- One of two hooks by which a 10 kg switch box hangs on the upper rail of a live busway. The fitter hangs the box, then swings it in about the hooks.
- Datum: the box's back, top edge and outer side face, on the handle side. Sizes in mm.
- Box side: 1.5 steel, with two 5.1 holes 12.5 forward of the back, 15 and 51.5 below the top.
- Rail: its upper edge runs across behind the box, 24 below the top. The housing's face is 5 behind the box's back, and the rail needs 25 clear behind that face.
- Worst load: the whole weight, 98 N, and a 150 N pull from a pole, all on this hook, at most 30 behind the back.
- Indoors. Quantity: 3,000 a year.

If the box hangs unevenly, one hook takes everything: 98 + 150 = 248 N, up to 30 mm behind the box, or 7.4 N m. The arm is therefore set on edge, 16.5 mm high and 3 thick: 7,440 / 136 = 55 MPa, low for S355. Laid flat, the same section would see 300 MPa.

- **One bent plate.** Laser and brake make plate, arm and lip from one piece, with no weld in the load path and no die to pay for.
- **Lip.** It turns inward behind the rail, 30 mm from the box's back, which leaves the 25 mm needed behind the housing's face. It hangs 6.5 mm below the arm, so the box must be lifted to come off.
- **Fixing.** Two solid 5 mm rivets, 36.5 mm apart, take 289 N sideways and 124 N down each: 314 N, or 16 MPa in shear. They cannot work loose as screws might.
- **Bend.** The inside radius equals the thickness, 3 mm.

CAD program (CadQuery, mm):

```python
"""Left hook.

Origin: the box's back and outer side face, at the hook's top, 7.5 below the box's top edge.
X points forward, Y outward and Z up. HOOK_TOP and the heights in HOOK_RIVETS are measured
from a level 477 below the box's top edge.
"""

import cadquery as cq

PLATE = 3
HOOK_TOP, HOOK_REACH, HOOK_ARM, HOOK_TIP, HOOK_H, HOOK_W = 469.5, 33, 16.5, 23, 51.5, 21
RIVET_D, HOOK_RIVETS = 5, [(12.5, 462), (12.5, 425.5)]


def hook_plate():
    return (
        cq.Workplane("XZ")
        .moveTo(-1, -HOOK_H)
        .lineTo(HOOK_W, -HOOK_H)
        .lineTo(HOOK_W, 0)
        .lineTo(-1, 0)
        .close()
        .extrude(-PLATE)
        .edges("|Y and <X and <Z")
        .fillet(6)
        .faces("<Y")
        .workplane(origin=(0, 0, 0))
        .pushPoints([(x, z - HOOK_TOP) for x, z in HOOK_RIVETS])
        .hole(RIVET_D + 0.1)
    )


def hook_arm():
    """Bent sheet with an inside radius of one plate thickness."""
    bend = 2 * PLATE - HOOK_REACH
    return (
        cq.Workplane("XY")
        .moveTo(-1, 0)
        .lineTo(bend, 0)
        .tangentArcPoint((PLATE - HOOK_REACH, -PLATE), relative=False)
        .lineTo(PLATE - HOOK_REACH, -17.5)
        .lineTo(-HOOK_REACH, -17.5)
        .lineTo(-HOOK_REACH, -PLATE)
        .tangentArcPoint((bend, PLATE), relative=False)
        .lineTo(-1, PLATE)
        .close()
        .extrude(-HOOK_ARM)
    )


def hook_tip():
    return (
        cq.Workplane("YZ", origin=(-HOOK_REACH, 0, 0))
        .polyline([(-PLATE, 0), (-PLATE, -HOOK_TIP), (-17.5, -HOOK_TIP), (-17.5, 0)])
        .close()
        .extrude(PLATE)
        .edges("|X and <Z")
        .fillet(1.5)
    )


result = hook_plate().union(hook_arm()).union(hook_tip())
```
